This base frame of a two-wheeled home robot carries all but the sprung drive; 1,500 a year, for dry rooms. From the centre line, axle line (y to the back) and floor, it holds four 58 mm omni wheels on M6 shoulder screws (inner faces x ±18, y ±108, 29 up) and eight floor sensors looking 20° down, on M3 pairs 23 apart, centred 37 up at (±112.7, ±89.2), turned 70° outward, and (±63, ±124.6); on top, 51 up, stand M6 guide posts (±72, 68), a column on M5 (±10, 62), and on M3 its gussets (±34, 52 and 72), board pillars (±50 and ±132, −24 and 48), lidar pillars (±57, −86; ±24, −25) and battery bed (±62, −69.5 and −41.5), while M3 screws from below take a battery keeper (±9, −86), shells (±9, −135; ±89, ±112) and cover (±78, −72; ±64, 89; ±122, 0). A 15 mm door strip loads a wheel pair with 60 N level and 35 N upward.

Nearly everything bolts to one level, so the frame is one flat plate with its wheel and sensor mounts folded down from it. It is laser-cut from 3.04 mm S355MC steel, the cold-forming grade that takes a 3 mm inside radius, bent and zinc plated; that thickness holds M3 threads over a full diameter, so pillars and covers need no nuts.

Four lugs, 24 mm wide, carry the omni wheels and end 20 mm above the floor, clear of a 15 mm strip. Sixteen small ears are bent 110° instead of 90°, which aims the sensors 20° down without wedges.

The plate is weakest at the 20 mm neck inboard of each wheel pair. There the load gives 60 × 20.5 + 35 × 15 = 1,755 N mm on 20 × 3.04² / 6 = 30.8 mm³, or 57 MPa. S355 yields at 355 MPa, which leaves a factor of six for knocks at speed.

The part in build123d (millimetres):

```python
"""Chassis. z = 0 is the plate's underside, 48 mm above the floor."""

from collections import namedtuple
from build123d import *

X = Vector(1, 0, 0)
Z = Vector(0, 0, 1)
SIDES = (1, -1)
CLEAR = {2: 2.4, 3: 3.4, 4: 4.5, 5: 5.5, 6: 6.2}
SKIRT_SCREW = (89, 112)
NOSE_SCREW = (9, 135)
SHEET, STRAP_T = 3.04, 1.52  # 11 and 16 gauge, bent at an inside radius of one thickness; the sheet holds M3 over a full diameter
CHASSIS_Z = 48
CHASSIS_TOP = CHASSIS_Z + SHEET
CHASSIS_EDGE = [(16, 142), (16, 126), (10, 126), (10, 93), (17, 93), (17, 83), (45, 83), (45, 118), (88, 118), (99, 111), (113, 67), (137, 67)]  # a quarter of the outline
CASTOR_X, CASTOR_Y, CASTOR_R, CASTOR_EAR_W = 18, 108, 29, 24
BATTERY_SIZE = (100, 90, 72)
BATTERY_Y = -75
PAD_SQUEEZED = 2
BATTERY_FRONT, BATTERY_BACK = BATTERY_Y - BATTERY_SIZE[1] / 2 - PAD_SQUEEZED, BATTERY_Y + BATTERY_SIZE[1] / 2  # the keeper and the stop
STRAP_W, STRAP_SCREW_X, STRAP_SCREW_PITCH = 44, 62, 28
STRAP_Y = BATTERY_BACK - STRAP_T - 2 - STRAP_W / 2
KEEPER_SCREWS = [(s * 9, BATTERY_FRONT + 36) for s in SIDES]
SHELF_POSTS = [(s * x, y) for s in SIDES for x, y in ((57, -86), (24, -25))]
CLIFFS = [((s * x, t * y), 90 - 90 * t - s * t * turn) for t in (-1, 1) for x, y, turn in ((115, 90, 70), (63, 127, 0)) for s in SIDES]
CLIFF_HOLES, CLIFF_EAR, CLIFF_SEAT, CLIFF_DIP = 23, 11, 2 * SHEET + 6, 20
TRAY_SCREWS = [(s * x, y) for s in SIDES for x, y in ((78, -72), (64, 89), (122, 0))]
BOARD_X = 91
BOARD_Y = 12
BOARD_HOLES = (82, 72)
SPINE_Y = 62
SPINE_D = 20
GUSSET_FOOT = [(34, s * 10) for s in SIDES]
POST_X = 72
POST_Y = 68


def corners(w, h):
    return [(s * w / 2, t * h / 2) for s in SIDES for t in SIDES]


def holes(places, d):
    """Round holes in the sketch that is being drawn."""
    with Locations(*places):
        Circle(d / 2, mode=Mode.SUBTRACT)


Flange = namedtuple("Flange", "at heading up width sketch flanges angle", defaults=[(), 90])


def leg_place(at, heading, up, angle, t=SHEET):
    """Where a flange's sketch lies once it is bent."""
    return Pos(*at) * Rot(0, 0, heading) * Pos(0, -2 * t, (0.5 + 1.5 * up) * t) * Rot(angle * up, 0, 0) * Pos(0, -2 * t, -(0.5 + 1.5 * up) * t)


def folded(plate, flanges, t=SHEET):
    """A sheet piece: the plate from z = 0 to t, and its flanges."""
    with BuildPart() as piece:
        extrude(plate, amount=t, dir=Z)
        for flange in flanges:
            root = Pos(*flange.at, t / 2) * Rot(0, 0, flange.heading) * Pos(0, -2 * t, 0)
            bend = Solid.revolve(Face.make_rect(flange.width, t, Plane.XZ), flange.angle, Axis((0, 0, flange.up * 1.5 * t), X * flange.up))
            add([root * bend, leg_place(flange.at, flange.heading, flange.up, flange.angle, t) * folded(flange.sketch, flange.flanges, t)])
    return piece.part


def tab(width, height, t=SHEET, r=3, top=None):
    """The outline of a flange, in the sketch that is being drawn."""
    shape = Polygon((-width / 2, 2 * t), (width / 2, 2 * t), *([(width / 2, 14)] if top else []), ((top or width) / 2, height), (-(top or width) / 2, height), *([(-width / 2, 14)] if top else []), align=None, mode=Mode.PRIVATE).face()
    add(shape.fillet_2d(r, shape.vertices().group_by(Axis.Y)[-1]) if r else shape)


def ledge_seats(screw, side):
    return [(s * screw[0], side * screw[1]) for s in SIDES]


def chassis_blank():
    right = [*((x, -y) for x, y in CHASSIS_EDGE), *CHASSIS_EDGE[::-1]]
    cliffs = [Location(at, heading) for at, heading in CLIFFS]
    behind = (Align.CENTER, Align.MAX)
    with BuildSketch() as plate:
        Polygon(*right, *((-x, y) for x, y in right[::-1]), align=None)
        fillet(plate.vertices(), 2)
        with Locations(*[(0, s * CASTOR_Y) for s in SIDES]):
            Rectangle(2 * CASTOR_X - 4 * SHEET, CASTOR_EAR_W)
        with Locations((0, CASTOR_Y + CASTOR_EAR_W / 2)):  # only the front tongue goes on, to the nose panel
            Rectangle(2 * CASTOR_X, CASTOR_EAR_W, align=(Align.CENTER, Align.MIN), mode=Mode.SUBTRACT)
        with Locations(*[place * Pos(0, -2 * SHEET) for place in cliffs]):
            Rectangle(CLIFF_HOLES + CLIFF_EAR, 8, align=behind)
            SlotOverall(48, CLIFF_HOLES - CLIFF_EAR, rotation=90, mode=Mode.SUBTRACT)  # way for the sensor's lead
        holes(guide_posts(), CLEAR[6])
        holes([(s * SPINE_D / 2, SPINE_Y) for s in SIDES], CLEAR[5])
        holes(KEEPER_SCREWS, CLEAR[3])
        holes([*((s * x, SPINE_Y + y) for s in SIDES for x, y in GUSSET_FOOT), *SHELF_POSTS, *strap_screws(), *TRAY_SCREWS, *board_posts()], 3)
        holes([*ledge_seats(NOSE_SCREW, -1), *ledge_seats(SKIRT_SCREW, -1), *ledge_seats(SKIRT_SCREW, 1)], 3)
    with BuildSketch() as lug:
        tab(CASTOR_EAR_W, CHASSIS_TOP - CASTOR_R + 9, r=9)
        holes([(0, CHASSIS_TOP - CASTOR_R)], CLEAR[6])
    with BuildSketch() as ear:
        tab(CLIFF_EAR, CLIFF_SEAT + 5, r=2)
        holes([(0, CLIFF_SEAT)], 3)
    ears = [Flange(tuple((place * Pos(s * CLIFF_HOLES / 2, 0)).position)[:2], heading, -1, CLIFF_EAR, ear.sketch, angle=90 + CLIFF_DIP) for place, (_, heading) in zip(cliffs, CLIFFS) for s in SIDES]
    return plate.sketch, [*ears, *(Flange((s * CASTOR_X, t * CASTOR_Y), -90 * s, -1, CASTOR_EAR_W, lug.sketch) for s in SIDES for t in SIDES)]


def guide_posts():
    return [(s * POST_X, POST_Y) for s in SIDES]


def strap_screws():
    return [(x, STRAP_Y + y) for x, y in corners(2 * STRAP_SCREW_X, STRAP_SCREW_PITCH)]


def board_posts():
    return [(s * BOARD_X + x, BOARD_Y + y) for s in SIDES for x, y in corners(*BOARD_HOLES)]


result = folded(*chassis_blank())
```
